- Purpose: joins a 15 inch touch computer to a tilting yoke on a laboratory station.
- Datum: the horizontal tilt axis, midway between the yoke's ears.
- Screen: 354 x 282 mm, 6 kg, four M4 threads on a 75 mm square. Its flat back stands 28 mm in front of the axis, its centre 8 mm above.
- Yoke: outer faces 98 mm apart. On each lies a friction washer, 28 mm across and 1.5 mm thick, then this part, clamped by an M8 bolt with a disc spring.
- Tilt: 15 degrees back, 10 forward. At the limits the corners of the yoke's ears land on this part, 23 mm in front of the axis and 16 mm above or below it.
- Load: the screen's 59 N acts 58 mm in front of the axis. With a hard push at the top edge, the moment is about 10 N m.
- Wiped with mild detergent; 500 a year.

Four screws, two pivots and a pair of tilt stops can all sit on one folded sheet. I use 4 mm 5052-H32, cut by laser, with both ears folded back at an inside radius of one thickness. Tables advise about 1.5 for this sheet, so a trial bend must show that it doesn't crack. It is anodised black.

The web is 96 mm high and centred 8 mm above the axis, like the screen. Its 4.5 mm holes leave M4 screws some play. The web ends where the bends begin, so the shorter ears fold without relief cuts.

The ears' inner faces are 101 mm apart: the yoke's 98 mm plus two 1.5 mm washers. Each ear is 36 mm high and reaches 16 mm behind the axis, so it covers the whole 28 mm washer and the friction stays even. That height also carries the bends past the points 16 mm above and below the axis. The yoke's corners therefore land inside a bend, which is stiffer than flat sheet.

The part in OpenSCAD (millimetres):

```openscad
// Screen bracket. VESA 75 plate with two ears

$fn = 96;

VESA = 75;
BRACKET_T = 4;
FRICTION_T = 1.5;
YOKE_W = 98;
BRACKET_H = 96;
TILT_REACH = 24;
SCREEN_RISE = 8;

t = BRACKET_T;
half = YOKE_W / 2 + FRICTION_T + BRACKET_T;
face = -TILT_REACH - BRACKET_T;
low = SCREEN_RISE - BRACKET_H / 2;
high = SCREEN_RISE + BRACKET_H / 2;

ear_w = 36;
ear_end = 16;
ear_r = 12;
eps = 0.01;

module bore(d, low, high) {
    translate([0, 0, low - eps])
        cylinder(d = d, h = high - low + 2 * eps);
}

// A right-angled bend, one thickness in inner radius, with a tail that runs into the sheet.
module flange_section(height, t) {
    steps = $fn / 4;
    polygon(concat(
        [[-t, t], [-t, 0]],
        [for (i = [0:steps]) let (a = -90 + 90 * i / steps)
            [2 * t * cos(a), 2 * t + 2 * t * sin(a)]],
        [[2 * t, height], [t, height]],
        [for (i = [0:steps]) let (a = -90 * i / steps)
            [t * cos(a), 2 * t + t * sin(a)]]
    ));
}

module plate() {
    rotate([90, 0, 0])
        translate([0, 0, TILT_REACH])
            linear_extrude(t)
                offset(r = 4) offset(delta = -4)
                    translate([-(half - 2 * t), low])
                        square([2 * (half - 2 * t), high - low]);
}

module ear() {
    intersection() {
        translate([half - 2 * t, face, -ear_w / 2 - 1])
            linear_extrude(ear_w + 2)
                flange_section(ear_end - face, t);
        // side view, with the free corners rounded
        rotate([90, 0, 90])
            linear_extrude(half + 1)
                hull() {
                    translate([face - 1, -ear_w / 2])
                        square([1, ear_w]);
                    for (s = [-1, 1])
                        translate([ear_end - ear_r, s * (ear_w / 2 - ear_r)])
                            circle(ear_r);
                }
    }
}

difference() {
    union() {
        plate();
        ear();
        mirror([1, 0, 0]) ear();
    }
    rotate([0, 90, 0])
        bore(8.3, -half, half);
    for (x = [-1, 1], z = [-1, 1])
        translate([x * VESA / 2, face, SCREEN_RISE + z * VESA / 2])
            rotate([90, 0, 0])
                bore(4.5, -t, 0);
}
```
